The gauge wheels of a cultivator hang on a crosswise steel tube, 60 × 60 × 4 mm with its corners rounded to 8 mm, and one of these pieces on each side bolts that tube to the tool so that the wheels can be reset by hand, over 75 mm in steps of 25 mm. The tool's arm is an upright plate 15 mm thick with seven holes of 13.5 mm, one above the other at 25 mm; from the lowest hole, with the wheels in their lowest position, the tube's centre lies 95 mm back and 35 mm up, and the piece lies flat against the arm. A wheel on a bump pushes up with 3.5 kN per piece, 100 mm behind the tube's centre; the site is muddy and 120 a year are wanted.

The wheel's push acts 195 mm behind the bolts: 3.5 kN × 0.195 = 683 Nm. Two M12 bolts must hold that, so I set them as far apart as the hole row allows. At 75 mm, three pitches, both still find a hole in all four positions. Each bolt then carries about 9.3 kN, and 15 mm of S355 keeps the pressure at 52 MPa.

The rear of the plate is stepped to hook over the tube. It touches the front face and the top for 44 mm each, up to the tube's rounded corner, so the two welds hold the tube against turning as well as lifting. In front of the tube the plate is 75 mm deep and bends with 32 MPa.

The lower edge rises toward the tube and leaves only 6 mm below the lower hole. The upright share of the load there, 1.75 kN, shears it with 9 MPa, so I accept it.

It is one laser-cut profile for both sides, powder-coated after welding.

The part in FreeCAD (millimetres):

```python
"""Tail ear, drawn at its place on the whole machine: y runs back and z up, and its lower hole, on the arm's lowest, is at y = 2905, z = 480. The middle of its thickness is on x = 0."""

import FreeCAD as App
import Part
from FreeCAD import Vector

CLEAR = {3: 3.4, 4: 4.5, 5: 5.5, 6: 6.6, 8: 9, 10: 11, 12: 13.5, 16: 17.5, 20: 22}  # ISO 273
LINK_T = 15
TOOL_TUBE = 60
AXLE_AT = (3000, 515)
DEPTH_Y, DEPTH_Z, DEPTH_STEP, DEPTH_SPAN = 2905, 480, 25, 3  # holes by which the wheels are set higher, in three steps

DEPTH_HOLES = [(DEPTH_Y, DEPTH_Z + k * DEPTH_STEP) for k in range(2 * DEPTH_SPAN + 1)]
DEPTH_BOLTS = [DEPTH_HOLES[0], DEPTH_HOLES[DEPTH_SPAN]]

(y, z), half, (_, low), (_, high) = AXLE_AT, TOOL_TUBE / 2, *DEPTH_BOLTS
points = [(DEPTH_Y - 28, low - 26), (y - half, z - half + 8), (y - half, z + half), (y + half - 8, z + half), (y + half - 8, z + half + 16), (DEPTH_Y - 28, high + 26)]
radii = [15, 0, 0, 0, 8, 15]  # one for each corner

outline = Part.makePolygon([Vector(-LINK_T / 2, *p) for p in points + points[:1]])
ear = Part.Face(outline).extrude(Vector(LINK_T, 0, 0))
for p, r in zip(points, radii):
    if r:
        corner = Vector(0, *p)
        ear = ear.makeFillet(r, [e for e in ear.Edges if e.CenterOfMass.distanceToPoint(corner) < 1e-6])

for p in DEPTH_BOLTS:
    ear = ear.cut(Part.makeCylinder(CLEAR[12] / 2, LINK_T + 2, Vector(-LINK_T / 2 - 1, *p), Vector(1, 0, 0)))

result = ear
Part.show(result)
```
